A conveyor's drive hangs below its two beams. One of these members runs across in front of the drive and one behind. Positions are from the machine's middle, the beams' underside and the drive housings' vertical face.
- Beams at ±500 mm, each with a T-slot for M8 along its underside.
- Housings: M8 bolts at ±475 mm, 32 and 72 mm down.
- Motor cradle: M8 bolts at 270 and 410 mm, 52 mm down. Two M10 draw bolts lift it, at 295 and 385 mm, 34 mm out from the face. Some customers want the motor at the other end.
- Housing lids: M6 screws at ±451 mm, 34 mm out.
- At peak torque the motor's chain pulls the cradle down with 3,000 N at 450 mm.
- 80 a year, dusty hall.

Bolts come both through a vertical face and up into the beams, which calls for an angle: one bend in 4 mm S235, laser cut and powder coated. It is 1,070 mm long, with a 90 mm web on the housings and a 52 mm flange under the beams.

The chain pulls outside the cradle's bolts, so the outer bolts carry 3,000 × 180 / 140 = 3,860 N. That bends the angle between the housing bolts at ±475 mm: 3,860 × 65 × 885 / 950 = 234 N m. The section's modulus is about 7,900 mm³, so the stress is near 30 MPa even if one angle takes everything.

All holes are mirrored about the middle. The motor can then sit at either end, and the same piece serves in front and behind. Holes are 9 mm for M8, 11 mm for the draw bolts and 6.6 mm for the lids, all cut flat before bending.

The model, in CadQuery:

```python
"""Cross angle. Its web lies on z = 0 and its top on y = 0. The holes let the motor sit at either end."""

import cadquery as cq

BOTH = (-1, 1)
CLEAR = {3: 3.4, 4: 4.5, 5: 5.5, 6: 6.6, 8: 9, 10: 11, 12: 13.5}
STRAND_X = 500
BEAM_W = 70
BEAM_Z = 560
HOUSING_T = 6
HOUSING_LEG = 106
HOUSING_X = STRAND_X + BEAM_W / 2 + HOUSING_T
CROSS_L, CROSS_T, ANGLE_H, ANGLE_W, ANGLE_HOLE = 1070, 4, 90, 52, 34
FLAT_Z = 348
ANGLE_BOLTS = [(475, 488), (475, 528)]
LID_X = HOUSING_X - HOUSING_LEG
LID_SCREW = 16
CRADLE_X = 340
CRADLE_BOLTS, CRADLE_ROWS = [CRADLE_X + s * 70 for s in BOTH], (FLAT_Z, 508)
JACKS = [CRADLE_X + s * 45 for s in BOTH]


def bend_radius(t):
    return 1.25 * t


bolts = ANGLE_BOLTS + [(x, CRADLE_ROWS[1]) for x in CRADLE_BOLTS]
section = [
    (-ANGLE_H, 0),
    (0, 0),
    (0, ANGLE_W),
    (-CROSS_T, ANGLE_W),
    (-CROSS_T, CROSS_T),
    (-ANGLE_H, CROSS_T),
]

result = (
    cq.Workplane("YZ")
    .polyline(section)
    .close()
    .extrude(CROSS_L / 2, both=True)
    .edges(cq.selectors.NearestToPointSelector((0, -CROSS_T, CROSS_T)))
    .fillet(bend_radius(CROSS_T))
    .edges(cq.selectors.NearestToPointSelector((0, 0, 0)))
    .fillet(bend_radius(CROSS_T) + CROSS_T)
    .copyWorkplane(cq.Workplane("XY", origin=(0, 0, CROSS_T)))
    .pushPoints([(s * x, z - BEAM_Z) for s in BOTH for x, z in bolts])
    .hole(CLEAR[8])
    .copyWorkplane(cq.Workplane("XZ", origin=(0, -CROSS_T, 0)))
    .pushPoints([(s * STRAND_X, ANGLE_HOLE) for s in BOTH])
    .hole(CLEAR[8])
    .pushPoints([(s * x, ANGLE_HOLE) for s in BOTH for x in JACKS])
    .hole(CLEAR[10])
    .pushPoints([(s * (LID_X + LID_SCREW), ANGLE_HOLE) for s in BOTH])
    .hole(CLEAR[6])
)
```
